We need the side plate for a folding corkscrew's handle; two stand 3.1 mm apart and carry every pivot. Origin at the tail, x toward the belly, y toward the head, in mm.

- Lever bush, 4.4 mm stem: (9, 114.5).
- Rivets, 2.2 mm stems: worm (10.9, 86.5), knife (1, 9), knife stop (−2, 17), spring eye (−3.3, 41), spring fulcrum (−3.1, 58.8).
- Cover bosses, up to 4.7 mm across: (−0.5, 92) and (−3.8, 69).

The plates sit in a recess in the plastic covers, about 11 mm wide at y = 51. The lever's web swings round the head end, 5.8 mm from its pivot, and needs a stop when 158° open and another when shut. At proof the worm pulls 675 N toward the belly and the hand 190 N at y = 14.5. It gets wet. 400,000 a year.

The plate is a beam with holes, so a flat blank is enough. At y = 51 the hand's moment is 190 × 37 = 7,000 N mm. Two plates 1.2 mm thick and 10.2 mm deep have a section modulus of 42 mm³, which gives about 170 MPa. Stainless 304 carries that and stands the wet.

All holes are pierced in one station before blanking, so the rivets line up through both plates. The outline has no left or right, and one die makes both.

- Rivet holes are 2.3 mm and the bush hole 4.5 mm, 0.1 mm over their stems. The boss holes are 4.9 mm.
- An ear reaches forward round the worm's rivet and leaves about 2.5 mm of metal on the side it pulls toward. Its front edge is the shut lever's stop.
- The nose is a 4.6 mm radius, clear of the lever's web, and ends in a shoulder that stops the lever when open.
- Sharp corners are rounded to 0.6 mm for the die.

The model, in OpenSCAD:

```openscad
// Frame plate.

$fn = 96;

LEVER_AT = [9, 114.5];
WORM_AT = [10.9, 86.5];
KNIFE_AT = [1, 9];
PLAY = 0.1;
// shouldered rivets: the journal holds the plates apart, and the stems are spun over them
JOURNAL_D = 3.2;
STEM_D = 2.2;
BUSH_STEM = 4.4;
TAIL = [
    [2.7, 51.5, 60], [2.1, 28.5, 50], [4.9, 16, 4], [8.4, 12, 4],
    [7.3, 2.5, 8.5], [-1.7, -0.7, 2.4], [-10.8, 25, 135], [-11, 85, 185]
];
// the frame's room lies one rim inside this
POCKET = [[2.3, 125, 0], [20, 125, 0], [20, 66.5, 0], [6.6, 66.5, 0], each TAIL];
RIM = 1.4;
BOSSES = [[-0.5, 92], [-3.8, 69]];
BOSS_D = 4.6;
SHEET = 1.2;
CORNER_R = 0.6;
FRAME_PLAY = 0.4;
// the lever's stops, open and shut
NOSE_R = 4.6;
SHOULDER_ANGLE = 154;
WORM_EAR = [[14.8, 79.5, 8], [5.3, 67.5, 0]];
CAM = 3.5;
KICK = [[-4.5, 6.5], [0, 3.9]];
STOP_AT = 0.85;
HOLLOW_AT = [70.5, 41];
HOLLOW_R = 80;
HOLLOW_ENDS = [177, 198.5];
LEAF_W = 3.4;
WORM_PRELOAD = 0.6;
WORM_ARM_LEAN = 12;
FULCRUM = 30;
EYE_AT = [-3.3, 41];
WORM_SEAT_ANGLE = 180 - WORM_ARM_LEAN;
ARC_STEPS = 32;

function around(r, angle, centre) = centre + r * [cos(angle), sin(angle)];

function unit(v) = v / norm(v);

function xy(corner) = [corner.x, corner.y];

// A closed outline through [x, y, radius] corners.
function rounded(corners) = [
    for (i = [0 : len(corners) - 1])
        let (
            n = len(corners),
            at = xy(corners[i]),
            r = corners[i][2],
            back = unit(xy(corners[(i + n - 1) % n]) - at),
            ahead = unit(xy(corners[(i + 1) % n]) - at),
            half_turn = (180 - acos(back * ahead)) / 2,
            inward = unit(back + ahead),
            centre = at + inward * r / cos(half_turn),
            middle = atan2(-inward.y, -inward.x),
            side = sign(cross(ahead, back))
        )
        each (r == 0
            ? [at]
            : [for (k = [0 : ARC_STEPS])
                around(r, middle + side * half_turn * (2 * k / ARC_STEPS - 1), centre)])
];

// The worm's pivot, the stop on which the shut knife lands, and the spring's eye and fulcrum.
function rivet_places() =
    let (
        start = around(HOLLOW_R, HOLLOW_ENDS[1], HOLLOW_AT),
        kick = KICK[0] - start,
        along = unit(kick),
        stop = KNIFE_AT + start + kick * STOP_AT + [-along.y, along.x] * JOURNAL_D / 2,
        seat = around(CAM - WORM_PRELOAD + LEAF_W + JOURNAL_D / 2, WORM_SEAT_ANGLE, WORM_AT),
        fulcrum = around(FULCRUM, WORM_SEAT_ANGLE + 90, seat)
    )
    [WORM_AT, stop, EYE_AT, fulcrum];

nose = [
    for (p = [[3 * NOSE_R, SHOULDER_ANGLE], [0, 0], [NOSE_R, 0]])
        [each around(p[0], p[1], LEVER_AT), 0]
];

module blank() {
    difference() {
        offset(r = -(RIM + FRAME_PLAY))
            polygon(rounded(POCKET));
        polygon(rounded([each nose, each WORM_EAR, POCKET[2], POCKET[1], POCKET[0]]));
    }
    translate(LEVER_AT)
        circle(r = NOSE_R);
}

module above_lever() {
    translate([-50, LEVER_AT.y + 1])
        square(100);
}

module outline() {
    difference() {
        blank();
        above_lever();
    }
    // both ends of the lever's shoulder
    intersection() {
        offset(r = CORNER_R) offset(delta = -CORNER_R)
            offset(r = -CORNER_R) offset(delta = CORNER_R)
                blank();
        above_lever();
    }
}

module holes(places, d) {
    for (p = places)
        translate(p)
            circle(d = d + PLAY);
}

module plate() {
    linear_extrude(SHEET)
        difference() {
            outline();
            holes([LEVER_AT], BUSH_STEM);
            holes([each rivet_places(), KNIFE_AT], STEM_D);
            holes(BOSSES, BOSS_D + 2 * PLAY);
        }
}

plate();
```
